- The bar by which staff push a 40 kg hospital tower, with both hands.
- Datum: midway between the ends of two parallel stainless uprights, 16 mm in diameter and 141.4 mm apart, which come from the tower's side (+y).
- A console fills the space between and beside the uprights: 160 mm wide overall, its nearest edge at y = 14 mm. Each hand needs at least 100 mm of bar outside it.
- Loads, shared by two hands: 250 N down, or 150 N toward the tower.
- Bare hands and gloves; wiped with disinfectant after every job, so no open ends or crevices.
- 400 a year.

The console takes the middle 160 mm, so the hands hold the ends. A 450 mm bar leaves about 145 mm for each.

I use 304 tube, 22 × 2 mm, which needs no coating and welds to the uprights. It is slimmer than the 30 to 40 mm that fills a hand, but a push bears on the palm and needs no full grip. It is rolled to a 520 mm bow over 32°, with 82 mm straight at each end. The ends lie 43 mm nearer the tower than the middle.

With 125 N on each tip, 151 mm outside its upright, the bar sees 18.9 N m. The upright's hole leaves 491 of the tube's 577 mm³ against that, so the stress is 39 MPa. Against a 75 N push on each tip, 11.3 N m, it leaves only 207 mm³, which gives 55 MPa, little over a quarter of yield.

Only the near wall is drilled, 16.2 mm, so each upright enters to the tube's centre line and the side facing the user stays smooth. The weld closes that joint, and rubber plugs close the ends.

CAD program (build123d, mm):

```python
"""Grip. The origin is on the tube's centre line at the middle of the bow, 4.8 mm farther from the tower than the brief's datum."""

import math
from build123d import *

UP = (Align.CENTER, Align.CENTER, Align.MIN)
UPRIGHT_R = 100
UPRIGHT_X = UPRIGHT_R * math.sqrt(0.5)
GRIP_D, GRIP_WALL, GRIP_OUT, GRIP_BOW, GRIP_ANGLE, GRIP_END = 22, 2, 215, 520, 32, 82
UPRIGHT_HOLE = 16.2  # clears the 16 mm upright
UPRIGHT_RUN = GRIP_OUT - GRIP_BOW + math.sqrt(GRIP_BOW**2 - UPRIGHT_X**2)


def polar(r, angle):
    return r * math.cos(math.radians(angle)), r * math.sin(math.radians(angle))


GRIP_BOW_END = (GRIP_BOW * math.sin(math.radians(GRIP_ANGLE / 2)), GRIP_BOW * (1 - math.cos(math.radians(GRIP_ANGLE / 2))))
GRIP_TIP = tuple(a + b for a, b in zip(GRIP_BOW_END, polar(GRIP_END, GRIP_ANGLE / 2)))

(bx, by), (tx, ty) = GRIP_BOW_END, GRIP_TIP
with BuildPart() as grip:
    with BuildLine() as path:
        Line((-tx, ty), (-bx, by))
        ThreePointArc((-bx, by), (0, 0), (bx, by))
        Line((bx, by), (tx, ty))
    with BuildSketch(Plane((-tx, ty, 0), z_dir=(bx - tx, ty - by, 0), x_dir=(0, 0, 1))):
        Circle(GRIP_D / 2)
        Circle(GRIP_D / 2 - GRIP_WALL, mode=Mode.SUBTRACT)
    sweep(path=path.line)
    with Locations(*[Location((side * UPRIGHT_X, GRIP_OUT - UPRIGHT_RUN, 0), (-90, 0, 0)) for side in (-1, 1)]):
        Cylinder(UPRIGHT_HOLE / 2, GRIP_D, align=UP, mode=Mode.SUBTRACT)  # sockets for the uprights

result = grip.part
```
